A submersible's hydraulic arm pivots on pins through the two side plates of its upper arm. The same pin serves two joints and the fixed ends of two cylinders.

- Plates: 15 mm thick, 68.4 mm apart, reamed 16 mm.
- Between them, at worst: a cylinder's eye with a 40 mm long, 16 mm bronze bush in the middle, pulling or pushing with 13.6 kN.
- Rolled plates and spacers together stray by up to 0.6 mm in width.
- The plates must not be pinched, and the pin must not work loose.
- Nut side: M12 locking nut and a 2.5 mm washer.
- Removed for service in seawater use.
- 8 a year.

Bending settles this pin. With the load spread over 40 mm and the plates' middles 83.4 mm apart, the moment is 6.8 kN × (41.7 − 10) = 216 N m. On a 16 mm pin that is about 540 MPa. Annealed 316 would bend, so I use stainless 420, bought as bar hardened and tempered to about 1,000 MPa. It resists the sea less well than 316; I accept that.

It is turned in one piece with a 26 mm head, 5 mm thick. The shank is 15.96 mm, which slides through the reamed holes by hand.

The nut must not squeeze the plates. So the shank ends in a shoulder 99.1 mm from the head, 0.7 mm more than the nominal 98.4 mm across the plates. Even the thickest pair stays free, and washer and nut tighten hard against the shoulder. Beyond it come a short 12 mm land, a thread relief and 14 mm of M12.

The shank is free in the plates, so with a round, smooth head the pin would turn with the locking nut, which could be neither tightened hard nor undone for service. So two flats are milled on the head, 22 mm across and over its full 5 mm, and a spanner holds it there.

The model, in CadQuery:

```python
"""Upper arm pin."""

import cadquery as cq

OUTER_GAP = 68.4
PIN_D = 16
HEAD_FLATS = 22  # across the head, for the spanner that holds the pin against its locking nut
UPPER_T = 15  # the upper arm's plates take the swing's whole torque as twist
UPPER_W = OUTER_GAP + 2 * UPPER_T
PIN_PLAY = 0.7  # a headed pin's shoulder stands so far past the plates, whose rolled thickness and spacer stray by 0.6 together


def turned(points):
    """A round piece from half its section, as (radius, z)."""
    return cq.Workplane("XZ").polyline(points).close().revolve(360, (0, 0, 0), (0, 1, 0))


grip = UPPER_W
d = PIN_D

r, head, end = d / 2 - 0.02, d / 2 + 5, -grip / 2 - PIN_PLAY

pin = turned([
    (0, end - 18), (5, end - 18), (6, end - 17),
    (6, end - 4), (4.7, end - 4), (4.7, end - 1.2), (6, end - 1.2), (6, end),
    (r - 0.5, end), (r, end + 0.5),
    (r, grip / 2), (head, grip / 2),
    (head, grip / 2 + 4), (head - 1, grip / 2 + 5), (0, grip / 2 + 5),
])

flats = (
    cq.Workplane("XY", origin=(0, 0, grip / 2))
    .pushPoints([(side * (HEAD_FLATS / 2 + 5), 0) for side in (-1, 1)])
    .box(10, 2 * head, 12)  # clear of the shank, and past the head's top
)

result = pin.cut(flats)
```
